A round delivery robot's tower has a front and a rear shell, 3 mm thick. They leave an arched opening on each side, which this part closes. It also carries a loudspeaker.

Datum: tower axis and floor, x outward, millimetres.

- Opening, half width at height: 132 at 325, 123 at 417, 110 at 487, 93 at 554, 73 at 610, 45 at 640, crown at 650. It starts at 338, just above a trim ring whose top is at 337.6 and runs from radius 246.2 to 248.2.
- Outer face flush with the tower's skin. Half width and half depth are 250/250 at height 300, 249/248 at 465, 244/241 at 630 and 236/229 at 795, with the diagonals 0, 2, 7 and 14 fuller.
- No open gap at the edge when someone pushes on it.
- Three M4 spacers end at x 224, each with a 6 mm stud beyond: y ±70 at height 440, and y 0 at height 600.
- Loudspeaker: four screws on a 70 square, centre height 432, seat at x 236. Sound must get out.
- Indoor use, knocks and wiping.
- Two a robot, 2,000 a year.

Since the skin and opening are the same fore and aft, one shape turned half round fits both sides. At 2,000 a year that pays for a single injection mould, and ABS takes knocks and wiping.

The visible face stops 0.4 mm short of the arch. Behind it a 2 mm lap runs 8 mm past the opening, 0.3 mm behind the shells' inner face. It hides the gap and keeps a shell's edge from being pushed in. The main wall is 2.6 mm.

The foot needs a lip of its own. If the whole wall ended at 338, an open slit of 0.4 mm and about 260 mm wide would be left above the trim ring, with nothing behind it to stop a push. So the outer part of the wall, about 1.5 mm thick, runs 3 mm further down in front of the ring, to 335, and ends 1.5 mm above a step in the ring's face. This lip covers the slit, and the ring behind it stops the foot after about 0.4 mm. The panel still goes on from the side.

Everything draws sideways, along x. Three bosses, 9.5 mm across at the tip, take melted-in M4 inserts for the spacers, so no screw shows outside. Four slimmer ones take 2.9 mm tapping screws for the loudspeaker. In front of it, staggered 2.8 mm holes at 5 mm pitch fill a field of 110 × 62 mm, formed by pins in the mould.

The model, in CadQuery:

```python
"""Side panel."""

import math
import cadquery as cq

RADIUS = 250
WALL = 3
SEAM = 0.4
BOSS_DRAFT = 0.5
TRIM_BOTTOM = 326
TRIM_TOP = 338
TRIM_FACE, FOOT_LIP = 248.2, 3  # the trim ring's outer radius at its top, and how far the panel's foot hangs down in front of it
BODY_ROWS = [(300, 250, 250, 0), (465, 249, 248, 2), (630, 244, 241, 7), (795, 236, 229, 14), (960, 228, 218, 20), (1125, 224, 211, 22)]  # z, half width, half depth, swell of the corners
ARCH = [(132, 325), (123, 417), (110, 487), (93, 554), (73, 610), (45, 640), (0, 650)]  # y, z of half a side panel
PANEL_WALL, PANEL_LAP, LAP_INSET = 2.6, 8, WALL + 0.3
SPEAKER_Z, SPEAKER_HOLES, GRILLE_W, GRILLE_H, GRILLE_PITCH, GRILLE_D = 432, 70, 110, 62, 5, 2.8
PANEL_POSTS, PANEL_POST_X, SPEAKER_X = [(-70, 440), (70, 440), (0, 600)], 224, 236
PILOT = {2.9: 2.3, 3.5: 2.8, 4.2: 3.3}
INSERT_D = {3: 4, 4: 5}
X = cq.Vector(1, 0, 0)


def square(pitch):
    return [(x, y) for x in (-pitch / 2, pitch / 2) for y in (-pitch / 2, pitch / 2)]


def block(xs, ys, zs):
    return cq.Workplane().box(xs[1] - xs[0], ys[1] - ys[0], zs[1] - zs[0], centered=False).translate((xs[0], ys[0], zs[0]))


def rod(point, d, length, draft=0):
    """A round pin or boss from point along x, growing by its draft."""
    point = cq.Vector(*point)
    if not draft:
        return cq.Workplane(obj=cq.Solid.makeCylinder(d / 2, length, point, X))
    return cq.Workplane(obj=cq.Solid.makeCone(d / 2, d / 2 + length * math.tan(math.radians(draft)), length, point, X))


def closed_curve(points):
    return cq.Wire.assembleEdges([cq.Edge.makeSpline(points, periodic=True, parameters=list(range(len(points) + 1)))])


def body(inset=0):
    """The tower's skin: round at the waist, a soft square at the rim."""
    sections = []
    for z, a, b, swell in BODY_ROWS:
        turns = [math.radians(95 + 10 * k) for k in range(36)]
        more = [swell * math.sin(2 * t) ** 2 - inset for t in turns]
        sections.append(closed_curve([cq.Vector((a + m) * math.cos(t), (b + m) * math.sin(t), z) for t, m in zip(turns, more)]))
    return cq.Workplane(obj=cq.Solid.makeLoft(sections))


def arch(grow=0):
    """The side panels' outline, through the whole width."""
    line = cq.Edge.makeSpline([cq.Vector(0, y, z) for y, z in ARCH + [(-y, z) for y, z in ARCH[-2::-1]]])
    points = [line.positionAt(k / 24) + line.tangentAt(k / 24).cross(X) * grow for k in range(25)]
    return (
        cq.Workplane("YZ")
        .spline([(p.y, p.z) for p in points])
        .lineTo(points[-1].y, 0)
        .lineTo(points[0].y, 0)
        .close()
        .extrude(RADIUS + 40, both=True)
    )


def side_panel_forms():
    """The outside, and the room inside. A lap all round the arch lies behind the body shells."""
    right = block((150, 300), (-200, 200), (TRIM_BOTTOM - 15, 700))
    ears = [(y, SPEAKER_Z + z) for y, z in square(SPEAKER_HOLES)]
    outer = body().intersect(arch(-SEAM).intersect(right)).union(body(LAP_INSET).intersect(right))
    room = (
        body(PANEL_WALL)
        .intersect(arch(-SEAM - PANEL_WALL).intersect(right))
        .union(body(LAP_INSET + 2).intersect(right))
    )
    for y, z in PANEL_POSTS:
        room = room.cut(rod((PANEL_POST_X, y, z), 9.5, 30, BOSS_DRAFT))
        room = room.union(rod((PANEL_POST_X - 1, y, z), INSERT_D[4], 18 if y == 0 else 13))
    for y, z in ears:
        room = room.cut(rod((SPEAKER_X, y, z), 6.4, 30, BOSS_DRAFT))
        room = room.union(rod((SPEAKER_X - 1, y, z), PILOT[2.9], 9.5))
    return outer, room


def grille():
    """Staggered holes in a field with round ends."""
    rows, straight = range(-12, 13), (GRILLE_W - GRILLE_H) / 2
    grid = [((i + j % 2 / 2) * GRILLE_PITCH, j * GRILLE_PITCH * math.sqrt(3) / 2) for j in rows for i in rows]
    holes = [(y, z) for y, z in grid if math.hypot(max(abs(y) - straight, 0), z) < GRILLE_H / 2]
    return cq.Workplane("YZ", origin=(240, 0, SPEAKER_Z)).pushPoints(holes).circle(GRILLE_D / 2).extrude(15)


def panel_outline():
    return arch(PANEL_LAP).intersect(block((0, 400), (-400, 400), (TRIM_TOP - FOOT_LIP, 1000)))


def trim_room():
    """The room of the trim ring. In front of it the foot keeps a lip, which covers the slit and rests on the ring when pushed."""
    return cq.Workplane().circle(TRIM_FACE + SEAM).extrude(TRIM_TOP)


outer, room = side_panel_forms()
result = outer.cut(room).intersect(panel_outline()).cut(trim_room()).cut(grille())
```
